Fitters must be able to read type, pressure and serial number on a pneumatic unit for years, among weld spatter and passing panels.

The plate's place is a recess in the unit's body, 62.5 mm wide, 22 mm high and 3 mm deep, open at the lower edge, with 3 mm upper corners. Measured from the middle of that edge, two holes for grooved pins of 2.5 mm lie 23 mm to the right and 17 mm up, and 23 mm to the left and 5 mm up. The pins' heads are 4.4 mm across and 1.5 mm high.

Nothing may stand out of the recess, because the unit is sometimes laid on that side. The marking is done later, singly, for each of the 1,000 units a year.

Thin 5052-H32 sheet, laser cut and anodised, is light, does not rust and takes a lasting mark.

At 60 x 18 mm the plate leaves 1.25 mm at each side and 2 mm above and below. It is 0.46 mm thick. With the pins' heads on top that makes 1.96 mm, so everything stays 1 mm inside the recess.

The two holes lie on a diagonal, which holds opposite corners down with only two pins. They are 2.8 mm, so that 2.5 mm pins go in even if the holes in the body are slightly out of place, and the 4.4 mm heads still cover them. Corners are rounded to 0.5 mm.

The part in CadQuery (millimetres):

```python
"""Rating plate."""

import cadquery as cq

PLATE_W = 60
PLATE_H = 18
PLATE_T = 0.46
PLATE_R = 0.5
RIVET_AT = ((-23, 6), (23, -6))  # to the left and up from the middle of the plate, seen from the front (+z)
RIVET_CLEAR = 2.8

plate = (
    cq.Workplane("XY")
    .rect(PLATE_W, PLATE_H)
    .extrude(PLATE_T)
    .edges("|Z")
    .fillet(PLATE_R)
    .cut(
        cq.Workplane("XY")
        .pushPoints([(-x, z) for x, z in RIVET_AT])
        .circle(RIVET_CLEAR / 2)
        .extrude(PLATE_T)
    )
)

result = plate
```
